The sweeping roller of a vacuum robot is driven by a toothed belt. This piece takes the belt and turns the roller. The motor runs at 6,500 rpm with a 12-tooth pulley, and the roller should do 1,300 rpm with up to 0.1 N m.

Datum: the belt-side face of the bearing; z toward the roller.
- Bearing: 10 x 19 x 5 mm, from z = 0 to 5; its inner ring is 12.9 mm across. It sits in a fixed plate, whose face is flush with it at z = 0 and reaches out past the pulley.
- Belt: 1.5 mm pitch, 4 mm wide, from z = -5.4 to -1.4. The motor's pulley has a flange only on the far side, at negative z.
- A cover leaves a radius of 15.7 mm and a depth of 6.7 mm.
- The roller ends in a 4.4 mm square that reaches back to z = 2. Its flange starts at z = 6.5. The owner slides the roller off by 4.6 mm to clean it, and back on by feel.

Dusty surroundings, no oil; 100,000 a year.

6,500 to 1,300 rpm is 5:1, so 12 teeth on the motor ask for 60 here. The pitch radius is 14.3 mm, and 0.1 N m pulls the belt with 7 N. Acetal moulds fine teeth cleanly and wears well against rubber.

The toothed rim is 5 mm wide for the 4 mm belt. Its single flange, 30.2 mm across, is on the bearing's side. With the motor's flange on the other side, the belt can't wander off.

A journal of 10.08 mm presses into the bearing. A low cone ends at about 12.4 mm, so the pulley bears on the inner ring only. The journal ends at z = 6.3, 0.2 mm short of the roller's flange.

The square socket is 4.8 mm at its mouth and narrows slightly, so the roller finds it by feel. It holds the square over 4.3 mm, less than the 4.6 mm of slide. At the corners 1.6 mm of wall remains. A recess 3.8 mm deep keeps the rim's wall near 2.4 mm.

The part in build123d (millimetres):

```python
"""Roller pulley. 1.5 mm pitch; z = 0 is the bearing's belt-side face, and z points toward the roller."""

import math
from build123d import *

DRAFT = 1.0
FINE_DRAFT = 0.6
LEAD_IN = 0.4  # chamfer of seats and journals
GRIP = 0.08
BELT_PITCH = 1.5
LARGE_PULLEY_TEETH = 60
SQUARE = 4.4


def polar(r, angle):
    return r * math.cos(math.radians(angle)), r * math.sin(math.radians(angle))


def rect(x0, x1, y0, y1, r=0.0):
    with BuildSketch() as s:
        with Locations(((x0 + x1) / 2, (y0 + y1) / 2)):
            RectangleRounded(abs(x1 - x0), abs(y1 - y0), r) if r else Rectangle(abs(x1 - x0), abs(y1 - y0))
    return s.sketch


def pad(w, h, r=0.0, at=(0, 0)):
    return rect(at[0] - w / 2, at[0] + w / 2, at[1] - h / 2, at[1] + h / 2, r)


def disc(d, *spots):
    with BuildSketch() as s:
        with Locations(*(spots or [(0, 0)])):
            Circle(d / 2)
    return s.sketch


def outline(*corners):
    """A polygon; a third number rounds that corner."""
    points = [c[:2] for c in corners]
    clockwise = sum(a[0] * b[1] - a[1] * b[0] for a, b in zip(points, points[1:] + points[:1])) < 0
    with BuildSketch() as s:
        Polygon(*(points[::-1] if clockwise else points), align=None)
        for corner in corners:
            if len(corner) == 3:
                fillet(s.vertices().sort_by_distance((*corner[:2], 0))[0], corner[2])
    return s.sketch


def joined(*sketches, less=()):
    with BuildSketch() as s:
        for sketch in sketches:
            add(sketch)
        for sketch in less:
            add(sketch, mode=Mode.SUBTRACT)
    return s.sketch


def prism(sketch, z0, z1, taper=0.0, mode=Mode.ADD, on=Plane.XY):
    """Extrudes the sketch from z0 to z1 along the plane's normal, narrowing toward z1 by so many degrees."""
    way, solids = (0, 0, math.copysign(1, z1 - z0)), []
    for face in sketch.faces():
        with BuildPart() as p:
            extrude(face, abs(z1 - z0), dir=way)
            if taper:
                draft(p.faces().sort_by(Axis.Z)[1:-1], Plane((0, 0, 0), z_dir=way), taper)
        solids.append(on.offset(z0) * p.part)
    add(solids, mode=mode)


def pocket(sketch, z0, z1, taper=0.0, on=Plane.XY):
    prism(sketch, z0, z1, taper, Mode.SUBTRACT, on)


def turn(*corners, mode=Mode.ADD, on=Plane.XY):
    """Revolves an outline of (radius, height) about the plane's normal."""
    with BuildPart() as p:
        revolve(Plane.XZ * outline(*corners), Axis.Z)
    add(on * p.part, mode=mode)


def journal(d, root, end, lead=LEAD_IN, on=Plane.XY):
    """A round peg with a lead-in at its end."""
    way = math.copysign(1, end - root)
    turn((0, root), (d / 2, root), (d / 2, end - way * lead), (d / 2 - lead, end), (0, end), on=on)


def pulley_r(count):
    return BELT_PITCH * count / math.tau - 0.2


def pulley_teeth(count):
    return joined(disc(2 * pulley_r(count)), less=[disc(0.9, *[polar(pulley_r(count) - 0.1, 360 * k / count) for k in range(count)])])


with BuildPart() as p:
    prism(pulley_teeth(LARGE_PULLEY_TEETH), -6.2, -1.2)
    prism(disc(2 * pulley_r(LARGE_PULLEY_TEETH) + 2), -1.2, -0.3)
    pocket(joined(disc(23.4), less=[disc(10)]), -6.2, -2.4, DRAFT)
    prism(disc(14.4), -0.3, 0, 73)
    journal(10 + GRIP, 0, 6.3)
    with Locations(Rot(0, 0, 45)):
        pocket(pad(SQUARE + 0.4, SQUARE + 0.4), 6.3, -6.2, FINE_DRAFT)

result = p.part
```
